Last in the drive of a window cleaning robot's wiping pad, this gear turns an 8 mm steel shaft, knurled where the gear sits, at up to 67 rpm in both directions. It runs between two steel thrust washers, 14 mm across and 8.4 mm apart; the upper face of the lower one is the datum. The driving pinion is steel, with 11 teeth of module 1 and a profile shift of +0.35, 28 mm from the shaft's axis; its teeth are free from -1.5 to +6.3 mm. Above that, the worm wheel on the pinion reaches to 9.5 mm from the shaft's axis. This stage must reduce by 45 to 11. Below the lower washer lies a bush flange, 16 mm across, the case's floor is at -2.5 mm and its wall at a radius of 23.7 mm. The pad wipes with about 1 N m and may jam at 2 N m. The case is greased, and the year's need is 120,000.

A jam sets the size: 2 N m at a pitch radius of 22.5 mm is 89 N on a tooth. With 45 teeth of module 1, 7 mm wide, the root sees about 89 / (7 x 1 x 0.35) = 36 MPa, which glass-filled nylon carries. But that sum leaves out the notch, and in sharp corners this nylon cracks under reversing loads, so the tooth roots have a radius of 0.3 mm. The rounding ends 21.2 mm from the axis, below the 21.7 mm where the pinion's teeth begin to bear. The notch still raises a jam to about 1.6 x 36 = 58 MPa, against a strength of some 100 MPa when the nylon is moist. A shift of -0.35 balances the pinion's and keeps the centres at 28 mm.

I mould the gear round the shaft's knurl, so gear and shaft go in as one and nothing can work loose under reversing loads.

The teeth lie from -1.5 to +5.5 mm. Both faces are recessed by 2.3 mm to a 2.4 mm web, and the lower recess also takes in the bush flange, which saves height. The hub is 13.4 mm across and 8.1 mm long, which leaves 0.3 mm of end float between the washers.

The gate sits on a small pad under the web, 10.5 mm from the axis. Its mark stays clear of the thrust faces and the flange.

The model, in CadQuery:

```python
"""Output gear. Moulded round the knurl of its shaft.

z = 0 is the lower face of the teeth, 1.5 below the upper face of the lower washer.
The constants that end in _Z, and GEAR_HUB, are heights above the window's glass.
"""

import cadquery as cq
from math import acos, cos, pi, radians, sin, tan

SHEET = 2
COVER_Z = 30
DECK_Z = COVER_Z + SHEET
SPUR_MODULE, SPUR_BACKLASH, SHIFT = 1, 0.1, 0.35  # backlash on each gear
GEAR_TEETH = 45
ROOT_R = 0.3  # rounds the tooth roots, which would crack if they were sharp
GEAR_Z = 35
GEAR_W = 7
GEAR_HUB_D = 13.4
GATE_R, GATE_PAD_D = 10.5, 2.6  # the output gear is gated on a pad under its web, clear of the thrust faces
LOWER_BUSH_Z = DECK_Z + SHEET
UPPER_BUSH_Z = 47.4
BUSH_FLANGE = (16, 2)
SHIM = (14, 0.5)
GEAR_HUB = LOWER_BUSH_Z + BUSH_FLANGE[1] + SHIM[1], UPPER_BUSH_Z - BUSH_FLANGE[1] - SHIM[1] - 0.3  # between two steel washers, with 0.3 of end float
SHAFT_D = 7.96


def post(at, root, tip, d, draft=1.0):
    """A round boss from height root to height tip, d across at its tip."""
    high = abs(tip - root)
    return cq.Workplane(obj=cq.Solid.makeCone(
        d / 2 + high * tan(radians(draft)), d / 2, high, cq.Vector(*at, root), cq.Vector(0, 0, tip - root)
    ))


def turned(*section):
    """A body of revolution about z, from (radius, height) corners."""
    return cq.Workplane("XZ").polyline(section).close().revolve(360, (0, 0, 0), (0, 1, 0))


def teeth(count, module, backlash, shift=0.0):
    """An involute gear's outline, 20 degrees, with a tooth on +x and rounded roots."""
    r, pressure = module * count / 2, radians(20)
    base, tip, root = r * cos(pressure), r + module * (1 + shift), r - module * (1.25 - shift)
    foot = root + ROOT_R  # where the rounding meets the flank

    def inv(a):
        return tan(a) - a

    def half(rho):
        return (pi / 2 + 2 * shift * tan(pressure)) / count - backlash / 2 / r + inv(pressure) - inv(acos(base / max(rho, base)))

    def at(rho, k, side):
        angle = 2 * pi * k / count + side * half(rho)
        return cq.Vector(rho * cos(angle), rho * sin(angle), 0)

    edges = []
    for k in range(count):
        low, high = ([at(rho, k, side) for rho in (foot, (foot + tip) / 2, tip)] for side in (-1, 1))
        near, far = at(root, k, 1), at(root, k + 1, -1)  # corners of the gap after this tooth
        inset = (far - near).normalized() * ROOT_R
        edges += [
            cq.Edge.makeThreePointArc(*low),
            cq.Edge.makeLine(low[-1], high[-1]),
            cq.Edge.makeThreePointArc(*high),
            cq.Edge.makeTangentArc(near + inset, inset * -1, at(foot, k, 1)),
            cq.Edge.makeLine(near + inset, far - inset),
            cq.Edge.makeTangentArc(far - inset, inset, at(foot, k + 1, -1)),
        ]
    return cq.Wire.assembleEdges(edges)


rim, web, hub = SPUR_MODULE * GEAR_TEETH / 2 - 4.2, (GEAR_W - 2.4) / 2, [z - GEAR_Z for z in GEAR_HUB]

gear = cq.Workplane("XY").add(teeth(GEAR_TEETH, SPUR_MODULE, SPUR_BACKLASH, -SHIFT)).toPending().extrude(GEAR_W)
for face, floor in ((0, web), (GEAR_W, GEAR_W - web)):
    gear = gear.cut(turned((0, face), (0, floor), (rim - 0.2, floor), (rim, face)))
for z in hub:
    gear = gear.union(post((0, 0), GEAR_W / 2, z, GEAR_HUB_D, 2))
gear = gear.union(post((GATE_R, 0), web, 0, GATE_PAD_D, 3))
gear = gear.cut(cq.Workplane("XY").circle(SHAFT_D / 2).extrude(hub[1] + 1))

result = gear
```
